- Holds the release head of a lockable gas spring on a desk riser's front arm.
- The arm is a steel tube 15 mm wide with 1.5 mm walls and a 12 mm hole through both. It is already coated when the stud is fitted.
- Datum: the arm's inner face. The spring's head is 20 mm wide with an 8.1 mm bore, and its middle is 14 mm from the datum.
- The head turns through about 46° in use and must stay on.
- A moving tray hanger passes 30 mm from the datum.
- The locked spring pushes with 1,130 N across the stud, at the middle of the head.
- Two per riser, 40,000 a year; dry indoor air.

With a head 20 mm wide, the load acts 10.3 mm beyond the stud's shoulder. On a 7.95 mm journal 1,130 N gives 236 MPa, too close to what soft wire bears. I use 23MnB4, cold headed, hardened to class 8.8 and zinc plated.

Welding would undo the hardening and burn the arm's coat, so the stud is screwed in. Its 11.9 mm spigot bears in both walls and has an M6 thread in its end. The spigot is 14.8 mm long, 0.2 mm less than the arm's width, so a washer clamps the tube but meets the spigot before the walls are crushed.

The shoulder is a hexagon, 14 mm across flats and 3.7 mm thick, which a spanner holds. The head has 0.3 mm of play on each side, up to a groove for a 7 mm clip. The stud ends 27.8 mm out, 2.2 mm short of the hanger.

The model, in OpenSCAD:

```openscad
// Gas stud. From the front arm's inner face. Both walls bear its spigot; a spanner holds the hexagon against the screw.

$fn = 96;

TUBE_W = 15;
RAIL_W = 25;
RAIL_Y = 369.5;
GAP = 5; // between an arm and its rail
STUD_D = 11.9;
LEAD_IN = 0.6;
DRILL_PAST = 3;
GAS_Y = 323;
HEAD_W = 20;

// journals with DIN 6799 7 clips
GAS_PIN = 7.95;
EYE_PLAY = 0.3;
GAS_TIP = 3.5;
GAS_GROOVE = 7;
GAS_CLIP_T = 0.9;

GAS_HEX = 14;
GAS_SPIGOT = TUBE_W - 0.2;
GAS_THREAD = 12;
RAIL_IN = RAIL_Y - RAIL_W / 2;
ARM_Y = RAIL_IN - GAP - TUBE_W / 2;
ARM_IN = ARM_Y - TUBE_W / 2;
GAS_COLLAR_T = ARM_IN - GAS_Y - HEAD_W / 2 - EYE_PLAY;

eps = 0.01;

// A blind hole that goes down from z = 0 and ends in the drill's point.
module drilled(d, depth) {
    rotate_extrude()
        polygon([[0, eps], [0, -depth - 0.3 * d], [d / 2, -depth], [d / 2, eps]]);
}

// A blind thread that goes down from z = 0.
module tapped(d, core, depth) {
    translate([0, 0, -depth])
        cylinder(d = d, h = depth + eps);
    drilled(core, depth + DRILL_PAST);
}

// The groove of a DIN 6799 clip that lies on z.
module groove(z, d, clip) {
    translate([0, 0, z])
        linear_extrude(clip + 0.05)
            difference() {
                circle(r = d);
                circle(d = d);
            }
}

// The end of a gas spring's stud, from its shoulder at z.
module journal(z, eye) {
    clip = z + eye + 2 * EYE_PLAY;
    top = clip + GAS_TIP;
    r = GAS_PIN / 2;

    difference() {
        rotate_extrude()
            polygon([
                [0, z - eps],
                [r, z - eps],
                [r, top - LEAD_IN],
                [r - LEAD_IN, top],
                [0, top]
            ]);
        groove(clip, GAS_GROOVE, GAS_CLIP_T);
    }
}

module thread() {
    translate([0, 0, -GAS_SPIGOT])
        rotate([180, 0, 0])
            tapped(6, 5, GAS_THREAD);
}

module stud() {
    difference() {
        union() {
            translate([0, 0, -GAS_SPIGOT])
                cylinder(d = STUD_D, h = GAS_SPIGOT + eps);
            cylinder(d = GAS_HEX / cos(30), h = GAS_COLLAR_T, $fn = 6);
            journal(GAS_COLLAR_T, HEAD_W);
        }
        thread();
    }
}

stud();
```
